- Shows a motor's ratings for as long as the motor lasts, readable from its side.
- It goes on a painted steel cylinder, 163 mm across and 161 mm long.
- Going round from the top, another cover ends at 22.5°. Below that the side is free.
- The label's place, centred 48.5° from the top, takes in a round dimple in the steel, about 4 mm wide and 1 mm deep.
- At least 60 cm² of print area.
- The surface gets hot in running and is wiped with oily rags.
- 20,000 a year.

Paper would soak up oil, and a riveted metal plate would need holes in a sealed shell. Self-adhesive polyester film needs no holes, stands heat and oil, and bends to the 81.5 mm radius by itself.

I make it 102 mm along the motor and 72 mm round it, or 74 cm². The 70 mm in the program is the width straight across the bent label; the die cuts the flat film 72 mm wide. That covers 51° of the cylinder, so the whole text can be read from one side, and the label fits below the neighbouring cover.

At 0.3 mm the film is stiff enough to bridge the 4 mm dimple instead of sinking into it. The corners have a 3 mm radius, because a sharp corner is where a label starts to peel. A steel-rule die cuts the outline.

The model, in CadQuery:

```python
"""Label."""

import cadquery as cq

SHELL_R = 81.5
LABEL_L = 102
LABEL_W = 70
LABEL_T = 0.3
LABEL_CORNER = 3
HOOD_L = 102


def plate(length, width, corner):
    return (
        cq.Workplane("XY", origin=(0, 0, -20))
        .rect(length, width)
        .extrude(40)
        .edges("|Z")
        .fillet(corner)
    )


def sheet(blank, thickness):
    """Sheet of that outline which lies on the shell: X along the motor, Z = 0 on the shell."""
    drum = (
        cq.Workplane("YZ", origin=(-HOOD_L, 0, -SHELL_R))
        .circle(SHELL_R + thickness / 2)
        .extrude(2 * HOOD_L)
    )
    middle = drum.intersect(blank).faces(">Z").val()
    return cq.Workplane(obj=middle.thicken(thickness / 2)).union(
        cq.Workplane(obj=middle.thicken(-thickness / 2))
    )


result = sheet(plate(LABEL_L, LABEL_W, LABEL_CORNER), LABEL_T)
```
